The rotor of a drone motor has fan vanes that are open on top, ending in one flat plane 124.6 mm across, and something has to close them so that the air leaves at the rim. It lies between this plane and the propeller hub, which four M4 screws on a 28 mm circle pull down with the full 360 N of lift to carry, and an 18.96 mm shaft head passes through the middle to centre the hub. It spins at up to 3,450 rpm in spray and hose water, every millimetre of height counts, and 1,500 are needed a year.

A flat disc is enough, since the vanes support it from below. It is cut by laser from 5052-H32 sheet 1.5 mm thick and anodised against the wet. The rolled sheet has an even thickness, which matters because the hub stands on it: a wedge here would tilt the propeller.

The outside is 125 mm, so the disc covers the vanes to their tips with 0.2 mm over. The middle hole is 19.2 mm and stays clear of the shaft's head, which must centre the hub and not this disc. Four 4.5 mm holes let the hub's screws through, and they hold the disc without fasteners of its own.

The model, in FreeCAD:

```python
"""Fan cover."""

import math

import FreeCAD as App
import Part
from FreeCAD import Vector

CLEAR = {2: 2.4, 3: 3.4, 4: 4.5, 5: 5.5, 6: 6.6}
FAN_D, FAN_T = 125, 1.5  # lid and vaned bell are two pieces
HUB_PCD = 28
HUB_BORE = 19


def around(pcd, count=4, start=45):
    """Points on a bolt circle."""
    return [Vector(pcd / 2 * math.cos(a), pcd / 2 * math.sin(a), 0) for a in (math.radians(start + 360 * k / count) for k in range(count))]


cover = Part.makeCylinder(FAN_D / 2, FAN_T)
holes = [Part.makeCylinder(HUB_BORE / 2 + 0.1, FAN_T)]
holes += [Part.makeCylinder(CLEAR[4] / 2, FAN_T, p) for p in around(HUB_PCD)]
cover = cover.cut(holes)

result = cover
Part.show(result)
```
